One side of a wafer-pod cart's upper frame needs a member that carries deck load to two posts. Measure from the middle of its length and its top face. It meets 30 mm square front and rear tubes at right-angled corners, whose outer points are 630 mm apart. Posts 30 mm square stand under both corners, their tops 30 mm down. Two 20 mm square hollow beams meet its inner face 160 mm forward and 40 mm rearward, centred 15 mm down, and bring 60 N and 90 N. A 2 mm deck sheet meets the same face with its upper side 3 mm down, and a 25 mm wide guard stands on top, flush outside. The beams' bores must breathe into this member while the frame is hot from joining. It is wiped with isopropanol and must stay bare and closed to liquid. 400 are needed a year.

The posts and corner tubes are 30 mm square, so the rail takes the same section: 30 × 30 × 1.5 box tube in 304, sawn from stock. Bare stainless stands the wipes and needs no coating.

Both ends are mitred at 45°, with the outer face 630 mm long. The corners then close tube to tube, with no open end to cap.

Over 600 mm between post centres, the two beam loads give at most 65 N × 260 mm = 16.9 N·m. Divided by 1,500 mm³ that is 11 MPa, so the joints set the section and not strength. The 25 mm guard leaves a 5 mm ledge inside for its weld.

Two 3 mm holes in the inner wall, 160 mm forward and 40 mm rearward of the middle, open into the beams' bores. They sit at mid-height, where bending stress is lowest, and the beam ends cover them once welded.

The part in OpenSCAD (millimetres):

```openscad
// Top side rail. z = 0 is at mid-height, 15 mm below the top face; the front is toward -x.

$fn = 96;

DEPTH = 630;
TUBE = 30;
CORNER = 2;
WALL = 1.5;
VENT = 3;
POD_Y = -40;  // the wafers' axis, forward of the rail's middle; the two beams are placed from it
PIN_DOOR_Y = 80;
PIN_BACK_Y = -120;
TO_CROSS = [for (y = [PIN_BACK_Y, PIN_DOOR_Y]) POD_Y + y];
eps = 0.1;

module rounded_rectangle(w, h, r) {
    offset(r = r)
        square([w - 2 * r, h - 2 * r], center = true);
}

// Along x, about its middle; mitres leave the outer face, at -y, longest.
module box_tube(length, w, h) {
    long = length / 2 + eps;
    short = length / 2 - w - eps;
    side = w / 2 + eps;

    intersection() {
        rotate([90, 0, 90])
            linear_extrude(length + 4 * eps, center = true)
                difference() {
                    rounded_rectangle(w, h, CORNER);
                    rounded_rectangle(w - 2 * WALL, h - 2 * WALL, CORNER - WALL);
                }
        linear_extrude(h + 2 * eps, center = true)
            polygon([[-long, -side], [long, -side], [short, side], [-short, side]]);
    }
}

difference() {
    box_tube(DEPTH, TUBE, TUBE);
    // vents in the inner wall, into the cross members
    for (along = TO_CROSS)
        translate([along, TUBE / 2, 0])
            rotate([-90, 0, 0])
                cylinder(d = VENT, h = 4 * WALL, center = true);
}
```
